The submersible's ballast sphere needs a foot. The sphere is 940 mm across and weighs 560 kg, plus up to 330 kg of water. Its wall is 50 mm of titanium grade 2, and the air inside stays at a few bar. Take its centre as datum. Underneath it has a flat ring, 470 to 512 mm in diameter, 407 mm below the centre. Your part stands between that ring and a flat flange whose top is 520 mm below the centre. The flange is 10 mm thick with a 440 mm hole, and its screw heads begin at 544 mm diameter.

Keep the middle open, since a pipe fitting 44 mm across points straight down from the sphere. Allow for twice the weight when the ship lifts the boat. Everything here is flooded with seawater down to 11,000 m. We need one this year.

The two faces are 520 − 407 = 113 mm apart, and the load comes straight down all round, so a plain ring is the right shape. It is a rolled ring of titanium grade 5, turned to 500 mm outside with a 10 mm wall, 113 mm long, with square ends.

The diameter puts the wall on the sphere's flat ring, with 6 mm left outside it for a weld, and keeps it clear of the flange's screws. Twice 890 kg is 17.5 kN on 15,400 mm², about 1 MPa, so the weight does not set the wall. It matches the flange, which suits the weld.

The dive asks far more of the metal. Under 115 MPa the sphere shrinks by 0.28%, the free ring by only 0.03%, and the welded top edge must follow the sphere. That is 0.0025 × 114,000 = 285 MPa round the ring, with about 500 MPa of bending beside the weld, or some 580 MPa combined. Grade 2 yields at 275 MPa, so a ring of it would fail here, and a thicker wall would not help. Grade 5 yields at about 830 MPa. Weld the ring to the sphere on both sides, using the 5 mm of flat left inside it too, before the flange goes on. The bending would break a 6 mm weld on the outside alone.

The sphere's designer is asked to change the sphere to grade 5 as well, with the same 50 mm wall. These sums take a sphere that does not yield, yet at 11,000 m its own wall bears about 600 MPa. In grade 2 it would collapse at about 2 × 275 × ln(470/420) = 62 MPa, near 6,000 m. In grade 5 that becomes 2 × 830 × ln(470/420) = 187 MPa. Without that change the boat must not dive to 11,000 m, whatever the ring is made of.

The inside is open through the flange, so the sea presses equally on both faces. Without a vent hole it takes about 15 L of air down at launch, which the sea soon compresses.

The model, in FreeCAD:

```python
"""Tank skirt, of titanium grade 5. It stands on z = 0, the flange's top, 520 mm below the sphere's centre."""

import FreeCAD as App
import Part
from FreeCAD import Vector

TUBE = 120
SHOE = 60
KEEL_TOP = SHOE + TUBE
TIERS, DECK = (KEEL_TOP, 730, 1280), 10
TANK_Z = 1270
SKIRT_D = 500
TANK_LAND = 407


d = SKIRT_D
wall = 10
length = TANK_Z - TANK_LAND - TIERS[1] - 2 * DECK

outer = Part.makeCylinder(d / 2, length)
bore = Part.makeCylinder(d / 2 - wall, length)

result = outer.cut(bore)
Part.show(result)
```
